Machine operators work beside this vacuum pump, and between pump and motor a jaw coupling turns at 2,880 rpm in the open. I want a guard that keeps fingers off it.

Take the pump-side face of the iron motor flange as datum, measuring along the shaft towards the pump. The guard is carried by a 44.5 mm bore in that flange, which runs back 8 mm from the face; the motor's spigot ends 1 mm behind it. The coupling is 40 mm in diameter and reaches from 10 to 58 mm. The pump's round hub, just under 40 mm in diameter, ends at 59 mm. Outside, from 51 mm onwards, the nut of an oil fitting comes within 24 mm of the shaft's axis.

The coupling's set screws are tightened before pump and motor are joined, so nobody needs to reach them through the guard. It carries no load beyond a push by hand. We make 3,000 pumps a year, with one guard each.

With no screw to reach, the guard can be a plain closed tube, and a press fit in the flange saves any fixing.

The space runs from the coupling's 20 mm radius to the nut at 24 mm. A tube of 45 mm outside diameter with a 1.5 mm wall divides it: 1 mm clear of the coupling and 1.5 mm clear of the nut.

It is 69 mm long. Of that, 8 mm sits in the flange and 61 mm stands out, which takes the free end 2 mm over the pump's hub. The ring-shaped gap left there is under 1.5 mm wide, too narrow for a finger.

I take mild steel S235 tube and turn only the seat, to 44.57 mm, for 0.07 mm of interference. A 0.3 mm chamfer starts it in the bore. Beyond the seat the tube keeps its full 45 mm, larger than the bore, so the step shows when it is home. The guard is tumbled to take off burrs, then painted.

The part in build123d (millimetres):

```python
"""Coupling guard.

z runs along the shaft towards the pump, from the end inside the motor flange. The flange's pump-side face, the datum, is at z = 8.
"""

from build123d import *

RING_T = 12
REGISTER = 4
GUARD_D, GUARD_WALL, GUARD_L, GUARD_SEAT = 45, 1.5, 69, 44.5


def turned(*profile):
    """A profile of (radius, z), revolved."""
    with BuildPart() as body:
        with BuildSketch(Plane.XZ):
            Polygon(*profile, align=None)
        revolve(axis=Axis.Z)
    return body.part


def guard_profile():
    """The end that is pressed into the motor flange."""
    seat, length = GUARD_SEAT / 2 + 0.035, RING_T - REGISTER
    return [(seat - 0.3, 0), (seat, 1), (seat, length), (GUARD_D / 2, length + 0.5)]


inside = GUARD_D / 2 - GUARD_WALL

result = turned((inside, 0), *guard_profile(), (GUARD_D / 2, GUARD_L), (inside, GUARD_L))
```
